Steel racks of up to 600 kg must not slide on a robot's aluminium load plate when it brakes at 2 m/s². This part covers that plate, which measures 600 x 705 mm with 200 mm corners. It leaves free a 92 mm camera hole in the middle, the name plate's 95 x 60 mm milled pocket centred 276 mm ahead of it, six screw recesses of 12 mm and two 8 mm dowels, all eight on a 345 mm circle. The screws are undone at every service, and the floor of the hall may leave oil on the racks.

Holding the rack at 2 m/s² takes a friction of 2 / 9.81 = 0.2. Rubber on dry steel gives well over that, and NBR withstands oil; grip on an oily rack has to be tested.

The pressure is tiny: 5.9 kN over 0.375 m² is 0.016 MPa. So 2 mm is thick enough and takes little from the height under the rack.

The pad is a flat sheet with many openings, the same every time, which suits a steel-rule die: one stroke cuts the outline and all the holes. It is bonded to the plate over its whole area.

The screw holes match the 12 mm recesses, so a key reaches the screws and the plate comes off with its rubber on. Over the dowels the openings are 20 mm, which keeps the rubber clear of their ends.

The part in CadQuery (millimetres):

```python
"""Plate pad."""

import math
import cadquery as cq

PLATE_W = 600
PLATE_L = 705
PLATE_R = 200
PAD_T = 2
PLATE_HOLE = 92
BOLT_CIRCLE = 345
PLATE_BORE = (12, 4)
DOWEL_EYE = 20
LABEL = (95, 60)
LABEL_Y = -276
LABEL_R = 2  # the cutter's radius in the pocket's corners


def polar(r, angle):
    return r * math.cos(math.radians(angle)), r * math.sin(math.radians(angle))


def circle(d, count, start=0):
    return [polar(d / 2, start + 360 * k / count) for k in range(count)]


PLATE_HOLES, PLATE_DOWELS = circle(BOLT_CIRCLE, 6), circle(BOLT_CIRCLE, 2, 90)


def plate_outline():
    return (
        cq.Workplane("XY")
        .rect(PLATE_W, PLATE_L)
        .extrude(PAD_T)
        .edges("|Z")
        .fillet(PLATE_R)
        .faces(">Z")
        .workplane(origin=(0, 0, PAD_T))
        .hole(PLATE_HOLE)
    )


def label_pocket():
    return (
        cq.Workplane("XY")
        .center(0, LABEL_Y)
        .rect(*LABEL)
        .extrude(PAD_T)
        .edges("|Z")
        .fillet(LABEL_R)
    )


result = (
    plate_outline()
    .pushPoints(PLATE_HOLES)
    .hole(PLATE_BORE[0])
    .pushPoints(PLATE_DOWELS)
    .hole(DOWEL_EYE)
    .cut(label_pocket())
)
```
